Under the platform of our cassette lift, a small paddle works a microswitch when a cassette is seated. This bracket holds both. Measure from the paddle's pivot: x right, y back, z up.

- Platform: underside at z 3, M3 threads at (20, ±8.5).
- Paddle: 9 mm wide, centred on y 0, swinging 5.5° on a 2.5 × 20 mm dowel pin. Its tail reaches x 9, and near the pin it dips to z −3.3.
- Switch: 5.8 mm thick, centred on y 0, with two holes for M1.6 screws at x −15 ± 3.25, z −11. The paddle presses its lever from above.
- Head plate: top at z −9, from x −6.5 to the right. It moves with the bracket.

The switch needs about 1 N. What counts is that pin and switch keep their places, since they set the trip point. Cleanroom air at 20 to 25 °C; 300 a year.

Pivot and switch belong in one piece, because any shift between them moves the trip point. I mill it from 6061-T6 from two sides.

The main body is a clevis 24 mm wide. Its pocket is 9.3 mm wide, which guides the paddle with 0.15 mm a side, and its floor at z −4 clears the paddle by 0.7 mm. Both eyes are reamed in line to 2.48 mm, so the pin is a press fit and the paddle turns on it.

The body's underside is at z −7.5, 1.5 mm above the head plate. The switch sits lower than that, so it hangs on a 5 mm thick cheek beyond the plate's edge, with 2.1 mm between them. The cheek's face is at y 2.9, half the switch's thickness, which centres the lever under the paddle.

A 5.5 mm tab takes the two M3 screws into the platform. The front ear runs on beside the paddle.

The model, in build123d:

```python
"""Switch bracket."""

from build123d import *

UP = (0, 0, 1)
BACK = (0, 1, 0)
FRONT = (0, -1, 0)
SIDES = (-1, 1)
UNDER = (Align.CENTER, Align.CENTER, Align.MAX)
CLEAR = {2: 2.2, 2.5: 2.9, 3: 3.4, 4: 4.5, 5: 5.5, 6: 6.6, 8: 9}
CUTTER_R = 3.2  # inside corners of milled outlines
LOCATOR_W = 10.5
H_BAR_W = 6.5
LOCATOR_Y = (H_BAR_W + LOCATOR_W) / 2
PADDLE_DROP = 3
PADDLE_W = 9
PADDLE_PLAY = 0.3
PADDLE_PIN_D = 2.5
CLEVIS_EYE_D = PADDLE_PIN_D - 0.02
CLEVIS_X, CLEVIS_HALF, CLEVIS_Z, CLEVIS_FLOOR, CLEVIS_END = (-6, 24), 12, (-7.5, PADDLE_DROP), -4, 13  # hangs from the platform, clear of the head plate
CLEVIS_TAB_X, CLEVIS_TAB_Z, CLEVIS_SCREWS = 15.5, -2.5, [(20, s * LOCATOR_Y) for s in SIDES]
CHEEK_L, CHEEK_T, CHEEK_TOP, CHEEK_R = 15, 5, -4.5, 2.6
GUARD_X, GUARD_Z = (-32, -8), -5.5  # the front ear runs on beside the paddle
SWITCH_X, SWITCH_Z = -15, -11
SWITCH_T = 5.8
SWITCH_PITCH = 6.5


def seats(points, way):
    """Places on a face that looks along way."""
    return [Plane(origin=point, z_dir=way).location for point in points]


def level(points, z):
    return [(x, y, z) for x, y in points]


def slab(x, y, z, mode=Mode.ADD):
    """A box between limits."""
    with Locations((sum(x) / 2, sum(y) / 2, sum(z) / 2)):
        Box(abs(x[1] - x[0]), abs(y[1] - y[0]), abs(z[1] - z[0]), mode=mode)


def about(width):
    return -width / 2, width / 2


def drilled(points, way, diameter, depth):
    with Locations(*seats(points, way)):
        Cylinder(diameter / 2, depth, align=UNDER, mode=Mode.SUBTRACT)


cheek, guard = (SWITCH_T / 2, SWITCH_T / 2 + CHEEK_T), (-CLEVIS_HALF, -(PADDLE_W + PADDLE_PLAY) / 2)
with BuildPart() as bracket:
    slab(CLEVIS_X, about(2 * CLEVIS_HALF), CLEVIS_Z)
    with BuildSketch(Plane.XY.offset(CLEVIS_FLOOR)):
        RectangleRounded(2 * CLEVIS_END, PADDLE_W + PADDLE_PLAY, CUTTER_R)
    extrude(amount=CLEVIS_Z[1] - CLEVIS_FLOOR, mode=Mode.SUBTRACT)
    slab((CLEVIS_TAB_X, CLEVIS_X[1]), about(2 * CLEVIS_HALF), (CLEVIS_Z[0], CLEVIS_TAB_Z), Mode.SUBTRACT)
    slab((SWITCH_X - CHEEK_L / 2, CLEVIS_X[0]), cheek, (CLEVIS_Z[0], CHEEK_TOP))
    slab((GUARD_X[0], CLEVIS_X[0]), guard, CLEVIS_Z)
    fillet([bracket.edges().filter_by(Axis.Z).sort_by_distance((CLEVIS_X[0], y, CLEVIS_Z[0]))[0] for y in (*cheek, guard[1])], CHEEK_R)
    slab(GUARD_X, (guard[0], 0), (CLEVIS_Z[0], GUARD_Z), Mode.SUBTRACT)
    slab((SWITCH_X - CHEEK_L / 2, CLEVIS_X[0] - CHEEK_R), cheek, (SWITCH_Z - 2.5, CLEVIS_Z[0]))
    drilled([(0, CLEVIS_HALF, 0)], BACK, CLEVIS_EYE_D, 2 * CLEVIS_HALF)
    drilled([(SWITCH_X + s * SWITCH_PITCH / 2, cheek[0], SWITCH_Z) for s in SIDES], FRONT, 1.6, cheek[1] - cheek[0])
    drilled(level(CLEVIS_SCREWS, CLEVIS_Z[1]), UP, CLEAR[3], CLEVIS_Z[1] - CLEVIS_TAB_Z)

result = bracket.part
```
